Near the end of a pneumatic cylinder's stroke, a sleeve on the piston enters the cap. This ring must then close the gap round the sleeve, so that trapped air slows the piston. When air is let in from the cap, it must pass freely at once.
- Seat in the cap: 33 mm across, 7 mm deep, open toward the piston. A 28.5 mm pocket, which leads to the port, opens in its floor.
- A flat stop with a 28.5 mm hole covers the seat's open side.
- Sleeve: acetal, 24.7 to 25.3 mm across, with a tapered tip of 22.3 mm.
- Trapped air reaches 15 bar on the piston's side.
- Sliding at up to 1 m/s, greased, -20 to +80 °C.
- 40,000 a year.

One ring can both seal and act as the check valve if it floats. I make it 6 mm high, so it can move 1 mm in the 7 mm seat. Trapped air presses it on the floor, and incoming air lifts it.

Its outside is 31.8 mm, which leaves 61 mm² round it in the seat. When lifted it lies against the stop, so six slots in its rim, 5 mm wide and 1.8 mm deep, keep 54 mm² open there.

The heel bridges the edge of the pocket by 1.25 mm under pressure, so it is 3 mm thick. Its hole of 26 mm clears the sleeve. A thin lip seals on the sleeve: 0.8 mm thick, with an edge of 24.2 mm, smaller than the sleeve at its thinnest and larger than its tip.

It is moulded in polyurethane of 94 Shore A, hard enough to bridge the pocket and tough against wear. The gate is on the outside, which seals nothing.

The model, in FreeCAD:

```python
"""Cushion seal. A floating non-return ring. The cushion presses its heel, at z = 0, on the seat; incoming air lifts it and passes round it and through the slots."""

from math import radians, tan
import FreeCAD as App
import Part
from FreeCAD import Vector

CORE_DRAFT = 2
CUSHION_SEAT_L = 7
SMALL_LEAD = 0.3
SLEEVE_D = 25
CUSHION_SEAL_D = 31.8  # the incoming air passes round it
CUSHION_FLOAT = 1  # lift off the floor of its seat
CUSHION_HEEL_T = 3  # bridges the pocket's mouth under the cushion's pressure
CUSHION_HEEL_GAP = 0.5
CUSHION_LIP_T = 0.8
CUSHION_LIP_AT = 5  # height of the sealing edge
CUSHION_RIM_T = 1.2
CUSHION_SLOT = (5, 1.8)  # wide and deep; lets air over the rim while it lies against the stop
AIR_SLOTS = 6
LIP_PRELOAD = 0.4  # lips are drawn free, so far into the face that they seal on
LIP_BEVEL = (0.3, 0.5)  # across and along, from the sealing edge to the tip
HEEL_GAP = 0.3


def slope(angle):
    return tan(radians(angle))


def half_section(points):
    """A section to revolve about Z, through (radius, z) points."""
    corners = [Vector(r, 0, z) for r, z in points]
    return Part.Face(Part.makePolygon(corners + corners[:1]))


def lip_tip(edge, high, thick, way):
    """Sealing edge, bevel and end face of a lip that ends at the height high; way is 1 if it seals outward, -1 if inward."""
    across, along = LIP_BEVEL
    return [(edge, high - along), (edge - way * across, high), (edge - way * thick, high)]


outer, heel, high = CUSHION_SEAL_D / 2, SLEEVE_D / 2 + CUSHION_HEEL_GAP, CUSHION_SEAT_L - CUSHION_FLOAT
rim, lean = outer - CUSHION_RIM_T, (high - CUSHION_HEEL_T) * slope(CORE_DRAFT)
section = half_section([(heel, 0), (outer - SMALL_LEAD, 0), (outer, SMALL_LEAD), (outer, CUSHION_HEEL_T), (outer - lean, high), (rim, high),
                        (rim - lean, CUSHION_HEEL_T), (heel + CUSHION_LIP_T - HEEL_GAP / 2, CUSHION_HEEL_T),
                        *lip_tip(SLEEVE_D / 2 - LIP_PRELOAD, CUSHION_LIP_AT + LIP_BEVEL[1], CUSHION_LIP_T, -1)[::-1], (heel - HEEL_GAP / 2, CUSHION_HEEL_T)])
seal = section.revolve(Vector(0, 0, 0), Vector(0, 0, 1), 360)

wide, deep = CUSHION_SLOT
slot = Part.makeBox(4 * CUSHION_RIM_T, wide, deep, Vector(outer - 2 * CUSHION_RIM_T, -wide / 2, high - deep))
seal = seal.cut([slot.rotated(Vector(0, 0, 0), Vector(0, 0, 1), k * 360 / AIR_SLOTS) for k in range(AIR_SLOTS)])

result = seal
Part.show(result)
```
